A robot's face carries its eyes, and they must keep their aim when the covers are bumped. Design the support behind the face. Heights are from the floor, distances forward from the bulkhead's front face.
- Foot: an upright wall's face at 128, with M4 threads at ±60 mm, height 178.
- Head: a flange on the bulkhead, upper face at height 830, with M4 threads at ±35 mm, 39 forward.
- A level depth camera: back at 132, height 722.
- A second camera looks 45° down: centre of its back at 143, height 578. Both have M3 threads 45 mm apart.
- A loudspeaker at height 645, with M4 screws 72 mm apart.
- Cover bosses for 4.8 mm tapping screws end at 132: ±160/370, ±138/560, ±68/775, ±128/262 and ±86/490 (sideways/height).
- Electronics and leads fill the space up to 125 forward; sensor leads must pass through, among them those of two sonars at ±63/407.

Nearly everything meets one upright plane 132 mm ahead of the bulkhead, so I make the support a single 4 mm S235 plate with its front face there. One laser-cut blank then sets the cameras and all ten cover bosses relative to each other.

The outline is narrow at the foot, widest at ±171 mm around the outer bosses, and narrows to the head. At the top the plate folds back over the bulkhead's flange and is screwed down from above. Held at both ends, 650 mm apart, it can't nod as a post fixed only at its foot would.

The oblique camera sits on an 80 mm wide tab, folded out at 45° from a window in the same plate. No separate bracket can slip. A 200 × 170 mm window lets the sonar leads through and saves weight; a smaller one passes the camera and speaker leads. Cover holes are 5.5 mm. The plate is powder-coated.

The model, in CadQuery:

```python
"""Mast. The nose points to -y, and z is the height from the floor; the bulkhead's front face lies at y = -96."""

import cadquery as cq

SIDES = (1, -1)  # the robot's left, then its right
CLEAR = {3: 3.4, 4: 4.5, 5: 5.5, 6: 6.6, 8: 9}  # clearance holes; tapped holes are drawn at the thread's size
FRAME_T = 4
BULKHEAD_TOP = 830
MAST_Y, MAST_FEET, MAST_HEAD = -228, [(60, 178)], [(35, -135)]  # front face and screws of the sensor mast
LEVEL_CAMERA_Z = 722
OBLIQUE_CAMERA = (-256, 549)
SHELL_BOSSES = [(160, 370), (138, 560), (68, 775)]  # x, z
PANEL_BOSSES = [(128, 262), (86, 490)]  # x, z


def mirrored(half):
    """The right half of an outline, followed by its left half."""
    return half + [(-x, y) for x, y in half[::-1] if x]


def pairs(points):
    return [(s * x, y) for x, y in points for s in SIDES]


def folded(points, t, width):
    """Sheet bent once along its middle line (start, knee and end in y and z), with an inside radius of 1.25 t."""
    start, bend, end = [cq.Vector(*p) for p in points]
    a, b = (bend - start).normalized(), (end - bend).normalized()
    left = cq.Vector(0, 0, 1)
    u, v = left.cross(a) * (t / 2), left.cross(b) * (t / 2)
    miter = left.cross(a + b) * (t / 2 / (1 + a.dot(b)))
    inner, outer = bend + miter, bend - miter
    if a.cross(b).z < 0:
        inner, outer = outer, inner
    return (
        cq.Workplane("YZ")
        .polyline([(p.x, p.y) for p in (start - u, bend - miter, end - v, end + v, bend + miter, start + u)])
        .close()
        .extrude(width / 2, both=True)
        .edges(cq.selectors.NearestToPointSelector((0, inner.x, inner.y)))
        .fillet(1.25 * t)
        .edges(cq.selectors.NearestToPointSelector((0, outer.x, outer.y)))
        .fillet(2.25 * t)
    )


OBLIQUE_PLANE = cq.Plane((0, OBLIQUE_CAMERA[0] + 17, OBLIQUE_CAMERA[1] + 29), (1, 0, 0), (0, -1, -1))  # the back of the oblique camera
CAMERA_SCREWS = [(22.5, 0), (-22.5, 0)]
SPEAKER_Z, SPEAKER_SCREWS = 645, [(36, 0), (-36, 0)]

t = FRAME_T
face = cq.Workplane("XZ", origin=(0, MAST_Y, 0))
middle = OBLIQUE_PLANE.toWorldCoords((0, 0, -t / 2))
knee = middle.z - (MAST_Y + t / 2 - middle.y)

mast = (
    face.polyline(mirrored([(36, 200), (36, 166), (80, 166), (80, 204), (145, 235), (171, 370), (149, 570), (80, 785), (52, 815)]))
    .close()
    .extrude(-t)
)
mast = mast.union(
    folded([(MAST_Y + t / 2, 800), (MAST_Y + t / 2, BULKHEAD_TOP + t / 2), (MAST_HEAD[0][1] + 14, BULKHEAD_TOP + t / 2)], t, 90)
)
for w, h, z in ((200, 170, 360), (104, 50, knee + 17), (50, 24, 688)):
    window = cq.Workplane("XZ", origin=(0, MAST_Y, z)).rect(w, h).extrude(-t).edges("|Y").fillet(6)
    mast = mast.cut(window)
mast = mast.union(
    folded([(MAST_Y + t / 2, knee - 20), (MAST_Y + t / 2, knee), (middle.y - 9, middle.z + 9)], t, 80)
)  # the oblique camera's tab

mast = mast.copyWorkplane(face).pushPoints(pairs(SHELL_BOSSES + PANEL_BOSSES)).hole(CLEAR[5], t)
mast = mast.copyWorkplane(face).pushPoints(pairs(MAST_FEET)).hole(CLEAR[4], t)
mast = (
    mast.copyWorkplane(cq.Workplane("XY", origin=(0, 0, BULKHEAD_TOP + t)))
    .pushPoints(pairs(MAST_HEAD))
    .hole(CLEAR[4], t)
)
mast = mast.copyWorkplane(face).pushPoints([(x, LEVEL_CAMERA_Z) for x, _ in CAMERA_SCREWS]).hole(CLEAR[3], t)
mast = mast.copyWorkplane(cq.Workplane(OBLIQUE_PLANE)).pushPoints(CAMERA_SCREWS).hole(CLEAR[3], t)
mast = mast.copyWorkplane(face).pushPoints([(x, SPEAKER_Z) for x, _ in SPEAKER_SCREWS]).hole(4, t)

result = mast
```
